Between the level top and the steep nose of a robot's lid comes a sloping length, and it has to let the display be read. Yearly need: 300.

Datum: the upper joint at the shoulders' outer edge, x down the slope, z square to it. The piece is 220 mm long there and slopes at 27.6°; the lid above it is level, the nose below slopes at 50.5°. Both are welded on and share one section: 720 mm wide, rims 48 mm deep, and shoulders 110 mm wide that rise 27 mm to a flat middle.

The display's screen is 106 mm wide and 40 mm long, centred at x 162, 10 mm under the flat's outer face. Its case also holds a radio. A sealed pane will be fitted from inside. On each side the skirt has a boss with an M6 thread at x 115, z −25, to lock the lid shut. Hosing and knocks from cows.

Steel would hide the screen and shield the radio, so this length carries the lid's only opening. It is 170 mm wide and 150 mm long, centred at x 112 and rounded at 15 mm. It ends at x 187, just past the screen's lower edge at 182, and leaves 165 mm of flat on each side for the pane's seal and fixings.

The section must meet both neighbours, so the piece is folded the same way, from 2 mm 304 with its outline and opening laser-cut first. Its ends are mitred at half the change of slope, 13.8° above and 11.5° below. The inner edges touch and leave a V outside for the weld.

A 6.6 mm hole in each rim, at x 115 and 25 mm under the edge, takes the M6 locking screw. No screw passes through the sloping face, where water runs.

CAD program (CadQuery, mm):

```python
"""Lid brow."""

import math
import cadquery as cq

BODY_HALF = 360
LID_EDGE = [(0, 550), (120, 573), (930, 573), (1125, 471), (1260, 307)]  # x, z of the shoulders' outer edge
SHOULDER, CROWN, RIM = 110, 27, 48
SKIN, LID_BEND = 2, 4
WINDOW_W, WINDOW_L, WINDOW_R, WINDOW_AT = 170, 150, 15, 112
LID_SCREW_AT = (115, -25)  # down the brow's slope, and under its shoulders' outer edge
CLEAR = {3: 3.4, 4: 4.5, 5: 5.5, 6: 6.6, 8: 9, 10: 11, 12: 13.5}


def heading(a, b):
    return math.degrees(math.atan2(b[1] - a[1], b[0] - a[0]))


def beside(points, gap):
    """The open polyline moved to its left."""
    ways = [(cq.Vector(b) - cq.Vector(a)).normalized() for a, b in zip(points, points[1:])]
    lefts = [cq.Vector(-w.y, w.x) for w in (ways[0], *ways, ways[-1])]
    moved = [cq.Vector(p) + (m + n) * (gap / (1 + m.dot(n))) for p, m, n in zip(points, lefts, lefts[1:])]
    return [(p.x, p.y) for p in moved]


def lid_lining():
    """The corners of the lid's inner face, in a section through it."""
    half = [(-BODY_HALF, -RIM), (-BODY_HALF, 0), (SHOULDER - BODY_HALF, CROWN)]
    return beside([*((-y, z) for y, z in half), *reversed(half)], SKIN)


def lid_facet(k):
    """One folded length of the lid. Its square-cut ends touch its neighbours' inside, and open in a V for the weld."""
    length = math.dist(*LID_EDGE[k:k + 2])
    slopes = [heading(a, b) for a, b in zip(LID_EDGE, LID_EDGE[1:])]
    high, low = CROWN + 5, -RIM - 5
    side = [(z * math.tan(math.radians((slopes[k] - slopes[k - 1]) / 2)), z) for z in (low, high)]
    side += [(length + z * math.tan(math.radians((slopes[k] - slopes[k + 1]) / 2)), z) for z in (high, low)]
    mitres = cq.Workplane("XZ").polyline(side).close().extrude(BODY_HALF + 1, both=True)
    inside = (
        cq.Workplane("YZ")
        .workplane(offset=-RIM)
        .polyline(lid_lining())
        .close()
        .extrude(length + 2 * RIM)
        .edges("|X and (not <Z)")
        .fillet(LID_BEND)
        .intersect(mitres)
    )
    # the folded sheet lies on the inside's top, shoulders, flanks and bends
    first, *others = [
        face.thicken(SKIN) for face in inside.faces("(#X or %CYLINDER) and (not <Z)").vals()
    ]
    return cq.Workplane(obj=first.fuse(*others))


window = (
    cq.Workplane("XY")
    .center(WINDOW_AT, 0)
    .rect(WINDOW_L, WINDOW_W)
    .extrude(CROWN + 1)
    .edges("|Z")
    .fillet(WINDOW_R)
)
screws = (
    cq.Workplane("XZ")
    .pushPoints([LID_SCREW_AT])
    .circle(CLEAR[6] / 2)
    .extrude(BODY_HALF + 1, both=True)
)

brow = lid_facet(2).cut(window).cut(screws)

result = brow
```
